A dosing frame stands behind a portal beam on two posts, and each post needs a foot that reaches back from the beam. On the beam lies a welded seat, 120 mm long and 45 mm wide, with four M8 threads at 90 × 26 mm about its centre; the post, a 60 mm square tube closed at its top, is welded on with its centre 105 mm behind the seat's centre. Each foot carries 12 kg whose centre of gravity is 220 mm behind the seat's centre, in an indoor hall, and the frame must come off again. Eight a year.

The foot is a short cantilever, bolted at one end and welded to the post at the other. I cut it by laser from 10 mm S235, which welds to the post; it is tumbled first and painted with the frame.

The plate is 120 mm wide, the length of the seat, and 175 mm long. It runs from 30 mm in front of the seat's centre to 10 mm behind the post, which leaves room for the weld.

At the seat's rear edge the load gives 118 N × 197.5 mm = 23 N m. Over 120 × 10² / 6 = 2,000 mm³ that is 12 N/mm².

Four 11 mm holes take the M8 screws, with a wide washer, 24 mm across, under each head. The two feet stand 520 mm apart in one weldment and their seats in another; each can easily be 1 mm out over that length, so the two distances may differ by 2 mm. The usual 9 mm holes, with 0.5 mm of play each way, would allow only 1 mm; these have 1.5 mm each way, which allows 3 mm. A 16 mm hole under the post's centre vents the tube, which would otherwise be closed at both ends when it is welded.

The part in CadQuery (millimetres):

```python
"""Dosing foot."""

import cadquery as cq

PORTAL_GAP = 1350
TUBE = 60
DEEP = 100
HALF = TUBE / 2
BEAM_OFFSET = DEEP / 2 + HALF
DOSING_Y = 1375
DOSING_FOOT = 10
DOSING_SCREWS = (90, 26)
DOSING_OFFSET = DOSING_Y - PORTAL_GAP + BEAM_OFFSET

result = (
    cq.Workplane("XY", origin=(0, -HALF, 0))
    .box(120, HALF + DOSING_OFFSET + 40, DOSING_FOOT, centered=(True, False, False))
    .edges("|Z")
    .fillet(5)
    .faces(">Z")
    .workplane(origin=(0, 0, 0))
    .rarray(*DOSING_SCREWS, 2, 2)
    .hole(11)  # M8 with 1.5 of play each way, under wide washers
    .faces(">Z")
    .workplane(origin=(0, DOSING_OFFSET, 0))
    .hole(16)
)
```
